When a drone lands hard on a front foot, the leg tries to twist the thin lower deck. Design the piece inside the body that ties the leg's fixing to the upper deck as well.

Datum: a point on the lower deck's upper face, with x outward along the leg. The leg's socket under the 2.5 mm deck is held by two M5 screws at x = -17 and x = -3, which pass down through your part. The upper deck's inner face is 56 mm above, with a 5.5 mm hole at x = 12.5 for an M5 screw from above that reaches 9.5 mm down. Your room runs from x = -26 to x = 21 and is 11 mm wide.

The foot is 230 mm out from the datum and takes 190 N upward. Assume that your part carries the whole moment, 44 N m. Two per aircraft, 240 a year.

The moment becomes a pair of forces in the two decks: 44 N m over 56 mm is about 780 N sideways at the upper screw. That asks for an upright, stiff in the leg's plane, growing out of a foot that the leg's own screws clamp.

I mill it as an L from 6061-T6, 10 mm thick. The foot runs from x = -23 to 20 and is 13 mm high, with two 5.5 mm holes. The upright is 15 mm wide and 43 mm tall above the foot. At its root, 780 N x 43 mm / 375 mm³ gives 89 MPa, against a yield of 276. A 3.5 mm radius eases the inner corner, and a cutter leaves it in one pass.

The whole outline is cut from the side in one set-up. The holes and the M5 thread, 11 mm deep in the upright's top, follow in a jig.

The model, in build123d:

```python
"""Leg brace."""

import math
from functools import cache
from build123d import *

DECK_GAP = 56
LEG_THREAD = (11, 13.5)
LEG_SCREWS = (-17, -3)
BRACE_T, BRACE_HEEL, BRACE_FOOT_H, BRACE_UPRIGHT, BRACE_R = 10, -23, 13, (5, 20), 3.5  # ties each front leg to both decks
BRACE_SCREW = sum(BRACE_UPRIGHT) / 2
PITCH = {3: 0.5, 4: 0.7, 5: 0.8}
CLEAR = {3: 3.4, 4: 4.5, 5: 5.5}


@cache
def tapped(m, thread, depth):
    """A blind tapped hole below z = 0: the thread, the rest of the drilled hole and the drill's point."""
    core = (m - PITCH[m]) / 2
    with BuildPart() as hole:
        with BuildSketch(Plane.XZ):
            Polygon((0, 0), (0, -depth - core / math.tan(math.radians(59))), (core, -depth), (core, -thread), (m / 2, -thread), (m / 2, 0), align=None)
        revolve(axis=Axis.Z)
    return hole.part


inner, outer = BRACE_UPRIGHT
with BuildPart() as brace:
    with BuildSketch(Plane.XZ) as side:
        Polygon((BRACE_HEEL, 0), (outer, 0), (outer, DECK_GAP), (inner, DECK_GAP), (inner, BRACE_FOOT_H), (BRACE_HEEL, BRACE_FOOT_H), align=None)
        fillet(side.vertices().sort_by_distance((inner, BRACE_FOOT_H, 0))[0], BRACE_R)
    extrude(amount=BRACE_T / 2, both=True)
    with Locations(*[(x, 0, 0) for x in LEG_SCREWS]):
        Hole(CLEAR[5] / 2)
    with Locations((BRACE_SCREW, 0, DECK_GAP)):
        add(tapped(5, *LEG_THREAD), mode=Mode.SUBTRACT)

result = brace.part
```
